A plastic cam roller, 9.4 mm wide with a 5.2 mm bore, turns on this pin between the two cheeks of a moulded fork. From the fork's outer face the cheeks are 3.2 and 4 mm thick with a gap of 9.8 mm between them, all bored 5.2 mm; behind the inner cheek there are only 5.5 mm to a steel plate, while the outside is free. The roller presses with about 5 N and knocks as it drops off its cam, and a worn one must be replaceable with hand tools. There are four in each machine, so 6,000 a year.

The fork is 17 mm thick over both cheeks. A 5 mm pin with a head outside and a clip inside holds it together without a thread that could shake loose.

At 6,000 a year, cold heading from wire makes pin and head in two blows, with little waste: the head takes up more than 2.5 diameters of wire, too much for one. The groove is then rolled in. C10C is soft enough for both.

The load hardly matters: 5 N in the middle of a 13.4 mm span gives 17 N mm, or 1.4 MPa in the pin. The diameter follows from the bores.

The head is 10.5 mm across and 3 mm high, so it bears on the nylon well outside the hole. The groove begins 17.2 mm under the head, which leaves 0.2 mm of float, and its 4 mm floor takes a standard E-clip. The tail ends 2.2 mm behind the fork, 3.3 mm short of the plate.

CAD program (FreeCAD, mm):

```python
"""Roller pin."""

import FreeCAD as App
import Part
from FreeCAD import Vector

PLAY = 0.2  # of moulded bosses on their pins, and end float
LEVER_T = 4
FORK_GAP = 9.8
CHEEK_T = 3.2
AXLE_D = 5
AXLE_HEAD_D = 10.5
AXLE_HEAD_T = 3
FORK_H = LEVER_T + FORK_GAP + CHEEK_T


def revolved(*outline):
    """A turned body about z from corners (radius, z)."""
    points = [Vector(r, 0, z) for r, z in outline]
    face = Part.Face(Part.makePolygon(points + points[:1]))
    return face.revolve(Vector(0, 0, 0), Vector(0, 0, 1), 360)


AXLE_GROOVE = FORK_H + PLAY
AXLE_OUTLINE = [(0, -AXLE_GROOVE - 2), (AXLE_D / 2 - 0.4, -AXLE_GROOVE - 2), (AXLE_D / 2, -AXLE_GROOVE - 1.6), (AXLE_D / 2, -AXLE_GROOVE - 0.8), (2, -AXLE_GROOVE - 0.8),  # groove for DIN 6799, 4 mm
                (2, -AXLE_GROOVE), (AXLE_D / 2, -AXLE_GROOVE), (AXLE_D / 2, 0), (AXLE_HEAD_D / 2, 0), (AXLE_HEAD_D / 2, AXLE_HEAD_T - 0.6), (AXLE_HEAD_D / 2 - 0.6, AXLE_HEAD_T), (0, AXLE_HEAD_T)]

result = revolved(*AXLE_OUTLINE)
Part.show(result)
```
